Inside a robot's torso, two cable trunks from below meet two arm harnesses from above. Technicians unplug a worn harness here, through an opening at the back. Design what holds the connectors.

Datum: the torso's turning axis, y to the back; mm.

- It stands on two pillars, 7 across flats with M4 threads, at (±22, 43).
- For each arm it takes four signal plugs (cut-out 5.6 x 22.6), two motor plugs (7.5 x 19.5), one user plug (5.6 x 14.6) and two hose unions (14.5 hole, 17 mm nut).
- Each trunk is tied to an M4 post that hangs beneath.
- The trunks rise through a 43 bore on the axis.
- Free room: 150 wide, from y −5 to y 85.
- Loads are plugging by hand and the trunks' weight.
- Loose wires touch it and must not chafe. Some oil mist.
- 300 a year.

Eighteen connectors and their posts need one flat plate with accurate cut-outs, so it is laser cut from 2 mm stainless sheet. It needs no paint that could chip among the wires. Tumbling takes the sharpness off every edge.

The plate is 114 x 76 mm and runs from y 2 to y 78, toward the opening at the back. The left half mirrors the right, one half for each arm.

The signal plugs stand in a row at y 19 with a 13 mm pitch, which leaves 7.4 mm of steel between cut-outs. The motor plugs lie behind them, and the hose unions and user plug last, nearest the technician. Unions are 22 mm apart, so the 17 mm nuts, 19.6 over their corners, can turn.

The trunks' plug housings snap into the plate from below. Plain rectangles would give their latches no hold, and a housing would drop out as its mate is pushed on from above. So each of the 14 plug cut-outs has a notch in the middle of both ends, 3 mm wide and 1 mm deep. The narrowest steel between notches is 1.95 mm, from the user plug to the outer motor plug. The notches' size is an estimate: before the first sheet is cut, it must be set to the housing maker's panel drawing.

The tie posts hang at (±10, 42), beside the pillars, so the trunks' weight acts near the supports. The ends overhang the pillars by 35 mm; a hand steadies them while plugging.

The model, in CadQuery:

```python
"""Plug plate, with notches for the plug housings' latches."""

import cadquery as cq

CLEAR = {2: 2.4, 2.5: 2.9, 3: 3.4, 4: 4.5, 5: 5.5, 6: 6.6, 8: 9}
PILLAR, PILLAR_AT = (4, 7, 100), (22, 43)  # thread, flats, length
TIE_POST_AT = (10, 42)
PLATE = (114, 76, 40)  # width, depth, middle behind the waist axis
PLATE_PLUGS = {**{f"signals {k + 1}": ("DF11 2x10", (5.6, 22.6), (8 + 13 * k, 19)) for k in range(4)},
               **{f"motors {k + 1}": ("Micro-Fit 2x6", (7.5, 19.5), (35 + 13 * k, 45)) for k in range(2)},
               "user": ("DF11 2x6", (5.6, 14.6), (49, 66))}
NOTCH = (3, 1)  # width and depth, at both ends of a plug's cut-out; to be set to the housing maker's panel drawing
PLATE_UNIONS = [(11, 67), (33, 67)]
BRIDGE_T = 2
PORT_HOLE = 14.5


def both_arms(places):
    return [(side * x, y) for x, y in places for side in (1, -1)]


def rounded(places, width, depth, radius):
    return (
        cq.Workplane("XY")
        .pushPoints(places)
        .rect(width, depth)
        .extrude(BRIDGE_T)
        .edges("|Z")
        .fillet(radius)
    )


plate = rounded([(0, PLATE[2])], *PLATE[:2], 6)
for _, size, at in PLATE_PLUGS.values():
    plate = plate.cut(rounded(both_arms([at]), *size, 0.5))
    plate = plate.cut(rounded(both_arms([at]), NOTCH[0], size[1] + 2 * NOTCH[1], 0.5))

result = (
    plate.faces(">Z")
    .workplane(origin=(0, 0, 0))
    .pushPoints(both_arms(PLATE_UNIONS))
    .hole(PORT_HOLE)
    .pushPoints(both_arms([PILLAR_AT, TIE_POST_AT]))
    .hole(CLEAR[PILLAR[0]])
)
```
